Design the running surface of a driven wheel for an indoor carrier. The wheel's aluminium rim is a plain cylinder, 156 mm in diameter and 50 wide, and the tread must stay on it for good.

The wheel turns at 115 rpm for 1.2 m/s. Springs and the drive's weight press it on the floor with 500 N, and it must pull and brake with a friction of 0.7 on smooth, dry concrete. Peak torque is 60 N m. It also turns on the spot and rolls over 10 mm thresholds. On a bump the wheel rises 15 mm towards a guard whose underside is 125 mm above the axle's normal height. The side skin is 19 mm outside the rim's edge. 1,200 treads a year.

The speeds fix the rolling diameter: 1.2 m/s at 115 rpm is 200 mm. That leaves 22 mm of rubber on the rim, and 10 mm to the guard at the top of the travel.

I mould the rubber straight on to the blasted and primed hub. A separate ring would need something to stop it creeping; the bond needs nothing. At 60 N m it carries 60 / 0.078 = 770 N over 24,500 mm², only 0.03 MPa.

The tread is as wide as the rim, 50 mm, with both outer edges rounded by 4 mm, so 42 mm runs flat on the floor. It has no pattern, as the floors are dry. The mould parts at mid-width, so each half draws off over one rounded edge.

The part in CadQuery (millimetres):

```python
"""Tread."""

import cadquery as cq

WHEEL_D = 200
WHEEL_W = 50
RIM_D = 156

result = (
    cq.Workplane("XY")
    .circle(WHEEL_D / 2)
    .extrude(WHEEL_W)
    .edges("%CIRCLE")
    .fillet(4)
    .cut(cq.Workplane("XY").circle(RIM_D / 2).extrude(WHEEL_W))
)
```
